The tool flange of a robot arm has a side port for leads. Most users don't need it, and then it must be closed against splashes and flower dirt.

- The flange is a cylinder of 88 mm diameter. The port is a round 12 mm hole, square to its surface, through a 10 mm wall. Loose cables lie behind that wall.
- From the port's centre, the plain surface runs 22 mm along the axis one way and 16 mm the other.
- The flange turns at up to 180 degrees a second close to people's hands, so the closure must be low and free of sharp corners.
- It carries no load.
- 20 a year are needed.

A curved saddle with a plug on it, in such small numbers, is a print job. Nylon powder needs no tool and no supports, and PA12 is tough enough for a part that only keeps dirt out.

The saddle measures 28 mm round the flange and 24 mm along it, so it stays within the 16 mm on the short side. Its underside has a radius of 44.05 mm and lies on the 44 mm cylinder with almost no gap, which suits a thin bond. The top is flat and stands 1.5 mm above the surface at the middle. The upright corners are rounded to 2 mm. The edge round the top is rounded to 1 mm all the way round: because the flange curves away beneath it, the top stands 3.8 mm above the surface along the two sides, where a square edge could scrape a passing hand.

The plug is 11.8 mm across, for 0.2 mm of play in the port. It goes 6 mm in, enough to locate the cover, and ends 4 mm short of the cables' side of the wall. The curved saddle keeps the cover from turning.

The model, in CadQuery:

```python
"""Port cover. The origin lies on the flange's axis, level with the port's centre; x runs along that axis, and z out through the port."""

import cadquery as cq

SEAM = 88
PORT_D = 12
PORT_SIZE = (28, 24)

r = SEAM / 2
cover = (
    cq.Workplane("XY", origin=(0, 0, r - 6))
    .rect(PORT_SIZE[1], PORT_SIZE[0])
    .extrude(7.5)
    .edges("|Z")
    .fillet(2)
    .faces(">Z")
    .edges()
    .fillet(1)  # the edge round the top, which passes close to hands
)
cover = cover.cut(cq.Workplane("YZ").circle((2 * r + 0.1) / 2).extrude(20, both=True))
cover = cover.union(cq.Workplane("XY", origin=(0, 0, r - 6)).circle((PORT_D - 0.2) / 2).extrude(7))

result = cover
```
